Two plates frame the switching mechanism of a three-pole breaker, one on each side of the centre pole. From the case's mid-length and back face (x to load, z up), each holds 3 mm pin ends at (-14, 49), (0, 33.8), (-28.2, 51), (8.2, 50.5), (11, 66.2) and (-35.5, 50) and 3 mm rivets at (-35.5, 42) and (8.5, 7), and it must pass and stop a 4 mm reset pin, 25.1 mm from (-14, 49), over 36.5° clockwise from 26.8° above the line-side horizontal, and two opposite 3 mm drive pins, 9.6 mm from (-13.5, 24.5), over 40° clockwise from 6° below the load-side horizontal. The handle lever loads the pin at (-14, 49) with up to 150 N; thickness is limited to 1.7 mm by that lever, the room is x = -41 to 14.5 (20 above z = 16) and z = 3 to 77.5, but only under the lever's bridge, whose underside is 32 mm from the lever's pin, bends down into the lever's sides with an inside radius of 2.3 mm, and swings 18° to the line side and 18.5° to the load side, and 200,000 plates a year are required.

All the pivots must keep their distances from each other, so one pierced and blanked plate carries them. DC01 sheet of 1.52 mm leaves 0.18 mm to the lever. The handle's 150 N on a 3 mm pin end gives 150 / (3 x 1.52) = 33 MPa of average bearing pressure, which mild steel takes without hardening. Zinc protects it.

Eight 3.1 mm holes locate the pins and rivets. Three curved slots do two jobs each: they let the moving pins through, 0.2 mm clear on either side, and their round ends are stops: both ends for the reset pin, the opening end for the drive pins. The reset pin's slot is 4.4 mm wide and the drive pins' slots are 3.4 mm.

The outline is broad at the top, where most pivots lie, and runs down to z = 3.15 to reach the lower rivet. On the load side it stays at x = 13.1 up to z = 52. The top slopes down to the line side to clear the lever's bridge: at the plate's outer face, 0.18 mm from the lever's side, the bend brings the underside down to 30.6 mm from the lever's pin, and with the lever fully to the line side the plate reaches 30.3 mm toward it, which leaves 0.3 mm. Corners are rounded by 3 to 5 mm for the die.

CAD program (build123d, mm):

```python
"""Side plate."""

import math
from build123d import *

V = Vector  # a point of the side view, (x, z)
PLAN = Plane.XY
SIDE = Plane.XZ
BOTH = (-1, 1)
DRAFT = 0.5
SHEET = 1.52
LENGTH = 140
FLOOR = 3
AXLE = V(-13.5, 24.5)
FRAME_RIVETS = (V(-22, 17.5), V(22, -17.5))
CRANK = 9.6
CRANK_ON = 9
DRIVE_D = 3
OPENING, WIPE = 30, 7  # degrees; the play of the pivots takes up about 3 of the wipe
SWING = OPENING + WIPE
LEVER = V(-14, 49)
CRADLE = V(-28.2, 51)
LATCH = V(8.2, 50.5)
PAWL = V(11, 66.2)
STOP = V(-35.5, 50)
GUIDE = V(0, 33.8)
ON = -18
RESET = 18.5
RESET_PIN = V(-17.8, 17.7)
PIN_D = 4
TAIL_D = 3
PLAY = 0.1
FRAME_TOP = 70.3


def turned(point, angle, about=V(0, 0)):
    return about + (point - about).rotate(Axis.Z, -angle)


def drive_pins(angle):
    """Their places with the rotors turned so far from ON."""
    return [AXLE + turned(V(s * CRANK, 0), CRANK_ON + angle) for s in BOTH]


def outline(*corners):
    """A face from corners: a point, (x, y), (x, y, radius) or (point, radius)."""
    corners = [(c.X, c.Y) if isinstance(c, V) else (c[0].X, c[0].Y, c[1]) if isinstance(c[0], V) else c for c in corners]
    with BuildSketch() as face:
        Polygon(*[c[:2] for c in corners], align=None)
        for x, y, radius in (c for c in corners if len(c) == 3 and c[2]):
            fillet(face.vertices().sort_by_distance((x, y, 0))[0], radius)
    return face.sketch


def discs(d, *centres):
    with BuildSketch() as face:
        with Locations(*centres or [(0, 0)]):
            Circle(d / 2)
    return face.sketch


def prism(sketch, start, end, plane=PLAN, draft=DRAFT):
    """The sketch drawn out along the plane's normal; it narrows from start to end."""
    solids = [Solid.extrude(face, (0, 0, abs(end - start))) for face in sketch.faces()]
    if draft:
        solids = [s.draft(s.faces().sort_by(Axis.Z)[1:-1], PLAN, draft) for s in solids]
    return [plane.offset(start) * (s if end > start else s.mirror(PLAN)) for s in solids]


def pad(*sizes, mode=Mode.ADD, **options):
    add(prism(*sizes, **options), mode=mode)


def slab(sketch, thickness=2 * LENGTH, plane=SIDE, mode=Mode.ADD):
    pad(sketch, -thickness / 2, thickness / 2, plane, 0, mode=mode)


def pierce(sketch, plane=SIDE):
    slab(sketch, plane=plane, mode=Mode.SUBTRACT)


def arc_slot(centre, start, angle, d):
    """A curved slot whose ends stop a pin of diameter d."""
    inset = math.degrees(0.2 / start.length)
    with BuildSketch() as slot:
        with BuildLine(mode=Mode.PRIVATE) as way:
            ThreePointArc(*[centre + turned(start, a) for a in (inset, angle / 2, angle - inset)])
        SlotArc(way.edge(), d + 0.4)
    return slot.sketch


with BuildPart() as plate:
    slab(outline((-40.4, 37.3, 3), (-28, 33, 3), (-28, 11, 5), (0, FLOOR + 0.15, 3), (13.1, FLOOR + 0.15, 3), (13.1, 52, 3),
                 (15.2, 60, 3), (15.2, FRAME_TOP, 4), (-3, FRAME_TOP, 3), (-14, 77, 3), (-27, 77, 5), (-40.4, 65, 5)), SHEET)
    pierce(discs(TAIL_D + PLAY, LEVER, GUIDE, CRADLE, LATCH, PAWL, STOP, *[AXLE + p for p in FRAME_RIVETS]))
    pierce(arc_slot(LEVER, turned(RESET_PIN, ON), RESET - ON, PIN_D))
    for pin in drive_pins(-3):
        pierce(arc_slot(AXLE, pin - AXLE, SWING + 3, DRIVE_D))

result = plate.part
```
